- Carries 5 W away from a mower's computer module, inside a closed box without a fan. It may run at most 25 K above the air in the box.
- Datum: the middle of the module's upper contact face, z up.
- The module's hot area is 32 x 40 mm (x, y), centred on the datum.
- Four 2.9 mm screws with 5.5 mm heads pass through this part and the module at (±24, ±29). They must be reached from above.
- The lid's ribs are at z 47, and a rib of the box wall is at x 43.
- The screws end in plastic posts, so keep the part under 250 g; the mower jolts over lawn edges.
- 100,000 a year.

Still air carries off little heat, so area counts. An extruded aluminium section gives tall, thin fins cheaply; it is sawn to length, drilled in a jig and anodised black, which helps it radiate.

The base is 76 x 90 mm and 4 mm thick, enough to spread heat from the 32 x 40 mm area. Nine fins, 1.6 mm thick and 30 tall, give with the base about 0.054 m². At 5 W/m²K for still air, 5 W needs 5 / (5 x 0.054) = 19 K. That leaves some margin below 25 K; the real value is to be tested.

The gaps between most fins are about 8 mm, wide enough for air to move. The screws stand between the fins at 19 and 29 mm, where 8.4 mm is free for a 5.5 mm head and a driver. The part is 34 mm high, so 13 mm stays open below the lid's ribs. It weighs about 180 g.

CAD program (FreeCAD, mm):

```python
"""Heat spreader."""

import FreeCAD as App
import Part
from FreeCAD import Vector

BIG, SMALL = 3.9, 2.9  # thread-forming screws
CLEAR = {BIG: 4.4, SMALL: 3.3, 3: 3.4, 4: 4.5}


def pin(at, z0, z1, d):
    return Part.makeCylinder(d / 2, abs(z1 - z0), Vector(*at, min(z0, z1)))


BAY = (72, 132)
VISION = (BAY[0], 165)
VISION_SCREWS = [(VISION[0] + i * 24, VISION[1] + j * 29) for i in (-1, 1) for j in (-1, 1)]
SPREADER = (76, 90, 4)
FINS = [0, 9.5, 19, 29, 37.2]
FIN_T = 1.6
FIN_H = 30


def local(points, origin):
    return [(x - origin[0], y - origin[1]) for x, y in points]


def spreader_section():
    """x and z of the extrusion: a base with nine fins."""
    w, _, t = SPREADER
    fins = [(x + side * FIN_T / 2, z) for x in sorted({s * x for x in FINS for s in (1, -1)}) for side, z in ((-1, t), (-1, t + FIN_H), (1, t + FIN_H), (1, t))]
    return [(-w / 2, 0), *fins[1:-1], (w / 2, 0)]


points = [Vector(x, -SPREADER[1] / 2, z) for x, z in spreader_section()]
section = Part.Face(Part.makePolygon(points + points[:1]))
spreader = section.extrude(Vector(0, SPREADER[1], 0))
spreader = spreader.cut([pin(at, 0, SPREADER[2], CLEAR[SMALL]) for at in local(VISION_SCREWS, VISION)])

result = spreader
Part.show(result)
```
